Rear cover of a tracked yard robot, 3,000 a year. It carries the rear camera and lamps and frames a service door. Datum: the middle of the steel stern's rear face, at the floor's underside.

- Stern: flat, with M4 threads at ±71 mm, 130 and 190 mm up.
- Main switch and charging socket: ±25 mm, 80 mm up, standing up to 17 mm proud.
- Door: rests on the stern by magnets. Its six-sided opening is 200 mm at the widest and runs from 41 to 116 mm up.
- Stereo camera: body 122 × 22 × 10 mm; two 18 mm eyes, 62 mm apart, 9.5 mm proud; screws 112 mm apart.
- Lamps: a 76 × 20 mm light bar, and a corner lamp each side that shows obliquely rearward.
- Hood: its lower edge is 220 mm up.
- Tracks: beyond ±163 mm, up to 148 mm high, ending about level with the stern.
- Side shells: the upper ones begin 83 mm ahead of the stern on the outside, and run slantwise back beside the hood to about 10 mm ahead of it; the lower ones, on the hull's sides, begin 56 mm ahead.

Expect sun, mud thrown by the tracks, and hosing.

The cover has to be wide above the tracks and narrow between them. So it is one faceted shell, 3 mm thick, with two wings that reach forward over the tracks and a chin that stays inside them. Moulded ASA, coloured right through, resists sun and needs no paint.

Its rear face stands 28 mm behind the stern, which clears the switch and socket. Four wells lead down to the stern, so short M4 screws clamp plastic against steel and do not bend the face.

Every opening is cut straight fore and aft, even the windows in the slanting wings. That lets a plain two-part tool make the shell without slides.

The camera hangs on two posts with pilot holes, 7 mm behind the wall's inner side. Its eyes pass through 18.4 mm holes, each in a low raised collar. The light bar has a plain oblong opening between camera and door. The upper edge ends just below the hood, and the wings' undersides slope clear of the tracks.

CAD program (CadQuery, mm):

```python
"""Fascia. +x is forward, +y the robot's left side, +z up; the brief's datum, on the stern's rear face at the floor's underside, lies at (-303, 0, 80)."""

import math
import cadquery as cq

WAYS = (-1, 1)  # right, left
CLEAR = {3: 3.4, 4: 4.5, 5: 5.5, 6: 6.6, 8: 9}  # clearance holes for metric screws
STERN_X = -303
WALL = 3
WING_X = -220
DECK_EDGE = [(WING_X, 240), (WING_X - 1, 201), (-290, 128), (-306, 90)]
TAIL_X, TAIL_EDGE_R = -331, 5
WING_FACE = ((-325, 112, 270), 135, 0)
TAIL_FACES = [((TAIL_X, 0, 250), 180, 0), ((TAIL_X, 88, 250), 166, 0), WING_FACE, ((-190, 0, 0), 0, 0)]
WING_FACETS = [((WING_X, 218, 270), 93, 0), ((WING_X, 0, 299.6), 180, 88.5), ((TAIL_X, 0, 287), 180, 45), ((-325, 112, 286), 135, 45), ((WING_X, 215, 260), 96.5, -64)]
CHIN_FACETS = [((-248, 146.5, 219), 91, 0), ((-324, 100, 111), 125.5, -10.5), ((TAIL_X, 0, 111), 180, -88.5), ((0, 0, 278), 0, 90)]
FLAP, FLAP_DEPTH = [(95, 105), (129, 197), (148, 240), (200, 240), (200, 105)], 4  # under each wing the chin steps back along a crease
FASCIA_EDGE = [(WING_X, 320), (WING_X, 260), (-248, 246), (-248, 219), (-272, 193), (-288, 162), (-304, 159), (-322, 115), (-322, 90)]
DOOR = [(77, 196), (100, 156), (84, 121)]
THUMB_LIP = (36, 3, 3)
EYES, EYE_D, TAIL_EYES_Z, TAIL_BAR_Z, TAIL_SCREWS = 62, 18, 255, 219, [(y, z) for y in (-71, 71) for z in (210, 270)]
TAIL_WINDOW = [(137, 261), (170, 263), (170, 275), (137, 275)]
LIGHT_BAR = (76, 20)
STEREO_SCREWS = [(-56, 0), (56, 0)]
STEREO_POST = 7


def front(x):
    """A workplane at x, sketched in y and z; its normal is +x."""
    return cq.Workplane("YZ", origin=(x, 0, 0))


def back(x, z=0):
    """The plane at x that looks rearward."""
    return facet((x, 0, z), 180, 0)


def facet(point, turn, rise):
    """The plane through point with that normal; its x runs level."""
    t, r = math.radians(turn), math.radians(rise)
    return cq.Plane(
        origin=point,
        xDir=(-math.sin(t), math.cos(t), 0),
        normal=(math.cos(r) * math.cos(t), math.cos(r) * math.sin(t), math.sin(r)),
    )


def paired(facets):
    """The facets and their mirror images on the right side."""
    return facets + [((x, -y, z), -turn, rise) for (x, y, z), turn, rise in facets if turn % 180]


def about_x(points, at=0):
    return [(u, at + v) for u, v in points] + [(u, at - v) for u, v in reversed(points)]


def about_y(points):
    return points + [(-u, v) for u, v in reversed(points)]


def beside(points, by):
    """The corners of a closed line that runs parallel to points, by so much to their left."""
    corners, out = [cq.Vector(*p) for p in points], []
    for k, corner in enumerate(corners):
        before = (corner - corners[k - 1]).normalized()
        after = (corners[(k + 1) % len(corners)] - corner).normalized()
        shift = (before + after) * (by / (1 + before.dot(after)))
        out.append((corner.x - shift.y, corner.y + shift.x))
    return out


def faceted(facets, radius, inset):
    """The convex body inside the facets with edges of that radius, moved in by inset."""
    body = cq.Workplane("XY").box(1200, 1200, 1200)
    for one in facets:
        body = body.cut(cq.Workplane(facet(*one)).workplane(offset=-radius).rect(4000, 4000).extrude(2000))
    grown = body.solids().val().shell([], radius - inset)
    outer = max(grown.Shells(), key=lambda s: s.Area())
    return cq.Workplane(obj=cq.Solid.makeSolid(outer))


def cones(plane, d, length, at=((0, 0),), draft=0.5):
    """Round posts or cores that start on plane at diameter d and widen by draft."""
    cone = cq.Solid.makeCone(d / 2, d / 2 + length * math.tan(math.radians(draft)), length)
    return cq.Workplane(plane).pushPoints(at).eachpoint(lambda loc: cone.moved(loc), True)


def flared(x, points, inset, slope, reach):
    """A body that has the outline at x, moved in by inset, and widens forward at slope degrees; it runs reach to both sides."""
    grow = reach * math.tan(math.radians(slope))
    clockwise = sum(a[0] * b[1] - a[1] * b[0] for a, b in zip(points, points[1:] + points[:1])) < 0
    if clockwise:
        points = points[::-1]
    return (
        front(x - reach)
        .polyline(beside(points, inset + grow))
        .close()
        .workplane(offset=2 * reach)
        .polyline(beside(points, inset - grow))
        .close()
        .loft(ruled=True)
    )


def fascia_skin(inset):
    flaps = [(facet(*one).toWorldCoords((0, 0, -FLAP_DEPTH)).toTuple(), *one[1:]) for one in (WING_FACE, CHIN_FACETS[1])]
    skin = faceted(paired(TAIL_FACES + CHIN_FACETS), TAIL_EDGE_R, inset)
    for way in WAYS:
        skin = skin.cut(flared(STERN_X, [(way * y, z) for y, z in FLAP], -inset, -5, 120))
    return (
        skin.union(faceted(paired(TAIL_FACES + CHIN_FACETS + flaps), TAIL_EDGE_R, inset))
        .union(faceted(paired(TAIL_FACES + WING_FACETS), TAIL_EDGE_R, inset))
        .cut(cones(back(STERN_X - WALL + inset), 8.6 + inset * 1.5, 30, TAIL_SCREWS))
    )


def fascia_under():
    rest = (
        cq.Workplane("XZ")
        .polyline([(WING_X, 360), *FASCIA_EDGE[1:], (-322, 50), (-150, 50), (-150, 360)])
        .close()
        .extrude(280, both=True)
    )
    deck = cq.Workplane("XY", origin=(0, 0, 290)).polyline(about_x([(-150, 240), *DECK_EDGE])).close().extrude(70)
    return rest.union(deck)


EYES_AT = [(-EYES / 2, 0), (EYES / 2, 0)]
STEREO_PILOT = 2.3
REAR_CAMERA = back(TAIL_X + WALL + STEREO_POST, TAIL_EYES_Z)


def make_fascia():
    fascia = fascia_skin(0).cut(fascia_skin(WALL)).cut(fascia_under())

    eyes = back(TAIL_X, TAIL_EYES_Z)
    fascia = fascia.union(cones(eyes, EYE_D + 9, 1.2, EYES_AT, -45))
    fascia = fascia.cut(cq.Workplane(eyes).pushPoints(EYES_AT).circle((EYE_D + 0.4) / 2).extrude(5, both=True))

    # The posts of a stereo camera, whose face lies on REAR_CAMERA
    fascia = fascia.union(cones(REAR_CAMERA, 5.6, STEREO_POST + 1, STEREO_SCREWS))
    fascia = fascia.cut(cones(REAR_CAMERA, STEREO_PILOT, STEREO_POST, STEREO_SCREWS, -0.5))

    lip = cq.Sketch().rect(*THUMB_LIP[:2]).vertices().fillet(1)
    lip_plane = back(TAIL_X + 1, DOOR[2][1] - THUMB_LIP[1] / 2 - 0.5)
    fascia = fascia.union(cq.Workplane(lip_plane).placeSketch(lip).extrude(THUMB_LIP[2] + 1, taper=3))

    fascia = fascia.cut(front(TAIL_X - 1).polyline(about_y(DOOR)).close().extrude(9).edges("|X").fillet(10))
    fascia = fascia.cut(front(TAIL_X).pushPoints([(0, TAIL_BAR_Z)]).slot2D(*LIGHT_BAR).extrude(WALL))
    fascia = fascia.cut(front(0).pushPoints(TAIL_SCREWS).circle(CLEAR[4] / 2).extrude(400, both=True))
    for way in WAYS:
        window = front(-400).polyline([(way * y, z) for y, z in TAIL_WINDOW]).close().extrude(800)
        fascia = fascia.cut(window.edges("|X").fillet(3))
    return fascia


result = make_fascia()
```
